Upper skin of a small quadcopter's body. Datum: the body's middle, x sideways, y rearward.

- It clamps a 12 mm high frame with M3 bolts at (±55, ±89), (±20.5, ±79.5), (±13, ±110), (±20, ±20) and (±11.5, 123).
- Four arms run out under it to rotors at (±135, ±114), each lifting up to 23 N.
- A 640 g battery, 48 mm wide, lies on top, on a rubber pad 32 mm wide and 5 mm thick that keeps it off the nuts at (±20, ±20). Two 20 mm straps at y = ±42 pass round the plate and must stay within 28 mm of the middle.
- Nose: a 19 mm wide camera tilts between two cheeks. Each has a tab 5.6 mm long at y = -125, reaching from x = 9.5 to 11.5, and an M2 bolt at (±13.6, -130.7).
- Two 4.2 mm leads pass down at (±9, 69).
- Screws below at (0, ±36) and (0, ±79.5) need a driver from above.
- An aerial nut, 9.2 mm over its corners, sits on the frame at (0, 135).
- A 2.4 GHz aerial is tied down near (-70, 81).
- 2,000 a year, cheap.

The plate must be stiff, flat and invisible to radio. I choose 1.6 mm FR4 without copper, profiled by a board house: metal or carbon would detune the aerial tied to it.

- Four wings follow the arms out to x = ±80.5, beyond the outermost bolts. Between them the plate is only 50 mm wide, so the straps go straight round it.
- Each wing has seven slots, 13.5 × 2.4 mm. The bars between them, about 2.7 mm wide, give a cable tie a hold for the aerial.
- The nose is a fork with 20 mm between its prongs, which clears the camera. Notches in the prongs take the cheeks' tabs and leave 4.3 mm of prong beside them.
- A 31 × 13 mm window passes both leads, with room for their bends.
- Four 6 mm holes admit the driver; the one at y = 79.5 runs into the window.
- The tail is forked, with at least 25 mm between its tips, so the aerial's nut bears on the frame, not on the plate.

CAD program (build123d, mm):

```python
"""Top plate."""

import math
from build123d import *

BOARD = 1.6
BODY_HALF, BAY_HALF = 25, 15
M3_CLEAR, M2_CLEAR = 3.4, 2.2
FLARE = 19
NOSE_HALF = 16
ARM_BOLTS = [(55, 89), (20.5, 79.5), (13, 110)]
RAIL_X, RAIL_BOLT_Y = (BODY_HALF + BAY_HALF) / 2, 20
TAIL_BOLT = (11.5, 123)
KEEL_SCREWS = (-79.5, -36, 36, 79.5)
DRIVER_WAY = 6  # over each screw below, so that a driver reaches it with this plate in place
UPPER_WING = [(BODY_HALF, 54, 3), (58, 67, 20), (80.5, 76, 3), (80.5, 90, 3), (59.5, 105.5, 3)]
WING_ROOT_Y, PRONG_IN, PRONG_Y, FORK_Y = 108, 10, 135, 111
PLATE_TAIL = [(19.5, WING_ROOT_Y, 2), (16.5, 133, 1), (13, 133, 1), (12.5, 128, 1), (6, 128, 1), (6, 122, 1)]
SLOT_FIRST, SLOT_PITCH, SLOT_LENGTH, SLOT_WIDTH, SLOT_ANGLE = (30, 67.5), 7.7, 13.5, 2.4, 60
UPPER_SLOTS = 7
LEAD_WINDOW = (0, 72.5, 31, 13)
CAMERA_WIDTH = 19
CHEEK_T = 3
CHEEK_PLAY = 0.1
CHEEK_OUT = CAMERA_WIDTH / 2 + CHEEK_T
TAB_Y, TAB_LENGTH, TAB_T = 125, 6, 2
CLAMP_Y = 130.7
ROTORS = {  # side, end, turn seen from above, angle of one blade
    "front left": (1, -1, 1, 230), "front right": (-1, -1, -1, 160), "rear right": (-1, 1, 1, 219), "rear left": (1, 1, -1, 153)}


def sin(angle):
    return math.sin(math.radians(angle))


def cos(angle):
    return math.cos(math.radians(angle))


def outline(corners, plane=Plane.XY):
    """A face through corners (x, y) or (x, y, radius)."""
    with BuildSketch() as face:
        Polygon(*[c[:2] for c in corners], align=None)
        for c in corners:
            if len(c) > 2:
                fillet(face.vertices().sort_by_distance((*c[:2], 0))[0], c[2])
    return plane * face.sketch


def both_sides(half):
    """The corners of a half at +x, and their mirror image."""
    return half + [(-c[0], *c[1:]) for c in reversed(half) if c[0]]


def quarters(points):
    return [(side * x, end * y) for x, y in points for side, end, *_ in ROTORS.values()]


def slot_centre(k):
    return SLOT_FIRST[0] + k * SLOT_PITCH * cos(FLARE), SLOT_FIRST[1] + k * SLOT_PITCH * sin(FLARE)


TAIL_BOLTS = [(side * TAIL_BOLT[0], TAIL_BOLT[1]) for side in (1, -1)]
BOLTS = quarters(ARM_BOLTS) + quarters([(RAIL_X, RAIL_BOLT_Y)]) + TAIL_BOLTS
CHEEK_BOLTS = [(side * (CHEEK_OUT + M2_CLEAR / 2), -CLAMP_Y) for side in (1, -1)]


def plate_outline(wing, slots):
    """The plate's outline and slots: a fork for the camera cheeks, four slotted wings and a forked tail."""
    notch = CAMERA_WIDTH / 2 + TAB_T + 2 * CHEEK_PLAY
    nose = [(PRONG_IN, FORK_Y, 1), (PRONG_IN, TAB_Y - TAB_LENGTH / 2), (notch, TAB_Y - TAB_LENGTH / 2, 0.5), (notch, TAB_Y + TAB_LENGTH / 2, 0.5),
            (PRONG_IN, TAB_Y + TAB_LENGTH / 2), (PRONG_IN, PRONG_Y), (NOSE_HALF, PRONG_Y, 2), (NOSE_HALF, WING_ROOT_Y, 2)]
    with BuildSketch() as shape:
        add(outline(both_sides([(x, -y, *r) for x, y, *r in nose + wing[::-1]] + wing + PLATE_TAIL)))
        for side, end, *_ in ROTORS.values():
            with Locations(*[(side * x, end * y) for x, y in map(slot_centre, range(slots))]):
                SlotOverall(SLOT_LENGTH, SLOT_WIDTH, rotation=side * end * SLOT_ANGLE, mode=Mode.SUBTRACT)
    return shape.sketch


def top_plate_outline():
    with BuildSketch() as shape:
        add(plate_outline(UPPER_WING, UPPER_SLOTS))
        with Locations(LEAD_WINDOW[:2]):
            RectangleRounded(*LEAD_WINDOW[2:], 2, mode=Mode.SUBTRACT)
        with Locations(*[(0, y) for y in KEEL_SCREWS]):
            Circle(DRIVER_WAY / 2, mode=Mode.SUBTRACT)
    return shape.sketch


with BuildPart() as plate:
    extrude(top_plate_outline(), amount=BOARD, dir=(0, 0, 1))
    with Locations(*BOLTS):
        Hole(M3_CLEAR / 2)
    with Locations(*CHEEK_BOLTS):
        Hole(M2_CLEAR / 2)

result = plate.part
```
